This part is the passage between a vacuum chamber and the sealing insert of a CF40 port. We need 2,000 a year.

Distances run from the insert's socket floor, towards the chamber.

- Insert: socket 40.8 mm JS9, 2.6 mm deep, corner radius 0.2 mm, bore 38 mm. The joint must be leak-tight, with no crevice open to the vacuum.
- Chamber: 304L, prepared for a DN40 end, 41 mm outside with a 1.5 mm wall.
- Bolt ring: bore 42 mm; slides over this part and in use ends at 7.7 mm.
- Bolts: 41 mm long overall, entering the ring from the chamber side.
- Room: the chamber end lies at 60 mm or less.
- Load: 100 N across the tube, acting 105 mm in front of the socket floor, plus 1 bar from outside.
- Inside 1e-10 mbar; -196 to 400 °C.

Stock DN40 tube in bright-annealed 304L already has the right wall, bore and weldability, so the part is sawn and faced rather than machined from bar.

Bolt room sets the length: 7.7 + 41 = 48.7 mm is the least, and 53 mm leaves 4.3 mm for handling. With the load 158 mm from the chamber end, bending there is 100 N × 158 mm / 1,773 mm³ = 8.9 MPa.

At 41 mm the tube won't enter the socket, and stock can stray by 0.2 mm. The end is therefore skimmed to 40.7 mm for 3 mm, which gives 0.04 to 0.16 mm of play and leaves a 1.35 mm wall. The skim runs 0.4 mm past the socket, then ramps out to stock size.

The bores are fused from inside without filler, so the inner edge at this end stays square and leaves no gap. Its outer edge has a 0.2 mm chamfer to clear the socket's corner radius.

The part in build123d (millimetres):

```python
"""Tube."""

from build123d import *

LENGTH = 58  # the whole port, from its mating face to the chamber end
TUBE_D = 41
TUBE_WALL = 1.5
TUBE_CHAMFER = 0.2
BORE = TUBE_D - 2 * TUBE_WALL
SOCKET_Z = 5  # from the mating face to the socket floor, where the tube bottoms and is drawn from 0
TUBE_L = LENGTH - SOCKET_Z
SPIGOT_D = 40.7  # the socket end is skimmed to size, as stock tube strays by 0.2
SPIGOT_L = 3
SPIGOT_RAMP = 0.5  # runs out to the stock size


def corners(section, *places):
    """The corners of a half section at the given (radius, height)."""
    return [section.vertices().sort_by_distance((r, z, 0))[0] for r, z in places]


outside, spigot, bore = TUBE_D / 2, SPIGOT_D / 2, BORE / 2
with BuildPart() as tube:
    with BuildSketch(Plane.XZ) as section:
        Polygon((bore, 0), (spigot, 0), (spigot, SPIGOT_L), (outside, SPIGOT_L + SPIGOT_RAMP),
                (outside, TUBE_L), (bore, TUBE_L), align=None)
        # The bore's edge at the socket end stays square for the weld.
        chamfer(corners(section, (spigot, 0), (outside, TUBE_L), (bore, TUBE_L)), TUBE_CHAMFER)
    revolve(axis=Axis.Z)

result = tube.part
```
